This part closes one end of an open wooden display crate and is where the hand lifts it. Heights are from the crate's base.

- Stands between the two long sides, whose inner faces are 272 mm apart; rim at 180 mm.
- The sides fix its height only between 48 and 84 mm; elsewhere it may move.
- A 4 mm floor, held by the long sides, has its underside at 8 mm and reaches 3 mm past this part's inner face along the whole width. The part must catch a sagging floor without tying it.
- Upright corner strips lie flat on the outer face, over the last 13 mm at each end.
- Takes four bare fingers, together 85 mm across and 20 mm thick, and 104 N from that hand.
- Looks like a stack of narrow boards from outside.
- Dry rooms; wood moisture 8 to 12%.
- 40,000 a year, with simple jigs only.

Loose boards would give the look, but a finger hole would cut one almost through. I use one panel of edge-glued pine, 7 mm thick with the grain level, crosscut and then routed on both faces.

Five vees, 1.2 mm deep at a 30 mm pitch, imitate six boards. The slot is 92 x 24 mm, centred at 135 mm, midway between the top two vees. That leaves 33 mm of wood above it. With 104 N at mid-slot the bar sees about 1.9 MPa along the grain, which is low for pine. Round ends avoid a corner where a split could start, and 1 mm rounds spare the fingers.

The floor's groove runs from 7 to 13 mm, so the floor has 1 mm free above and below. Pine moves about 0.55% each way here, or 0.2 mm over the 38 mm between the fixed zone and the groove. The groove is 3.5 mm deep: it clears the floor's edge by 0.5 mm and leaves half the thickness.

CAD program (CadQuery, mm):

```python
"""End panel. Edge-glued boards, with a hand slot, vees outside, and a groove for the floor inside.

Drawn lying flat: grain along x, height along y from the base at y = 0, outer face at z = 0.
"""

import cadquery as cq

WIDTH = 300
HEIGHT = 180
BOARD_T = 7  # all pine is planed to one thickness
EDGE_R = 1  # long edges and hand slot; the sanded sawn ends are drawn square
SLOT_L, SLOT_W = 92, 24  # hand slot
VEE_COUNT, VEE_DEPTH = 5, 1.2  # right-angled grooves that imitate boards
FLOOR_T = 4  # its face grain runs from one long side to the other
FLOOR_Z = 8  # its underside
GROOVE_DEPTH = 3.5  # for the floor, in all four walls
FLOAT = 1  # above and below the floor in the panels' groove, so that they can swell and shrink
BODY_W = WIDTH - 2 * BOARD_T
INSIDE_W = BODY_W - 2 * BOARD_T
PANEL_L = INSIDE_W
VEE_PITCH = HEIGHT / (VEE_COUNT + 1)
SLOT_RISE = HEIGHT - 1.5 * VEE_PITCH  # midway between the top two vees
GROOVE_RISE = FLOOR_Z + FLOOR_T / 2
PANEL_GROOVE_W = FLOOR_T + 2 * FLOAT

panel = (
    cq.Workplane("XY")
    .moveTo(0, HEIGHT / 2)
    .rect(PANEL_L, HEIGHT)
    .moveTo(0, SLOT_RISE)
    .slot2D(SLOT_L, SLOT_W)
    .extrude(BOARD_T)
    .edges("|X")
    .fillet(EDGE_R)  # rim, base, and all round the slot
)
vees = (
    cq.Workplane("YZ", origin=(0, HEIGHT / 2, 0))
    .rarray(VEE_PITCH, 1, VEE_COUNT, 1)
    .polygon(4, 2 * VEE_DEPTH)
    .extrude(PANEL_L / 2, both=True)
)
groove = (
    cq.Workplane("XY", origin=(0, GROOVE_RISE, BOARD_T))
    .rect(PANEL_L, PANEL_GROOVE_W)
    .extrude(-GROOVE_DEPTH)
)

result = panel.cut(vees).cut(groove)
```
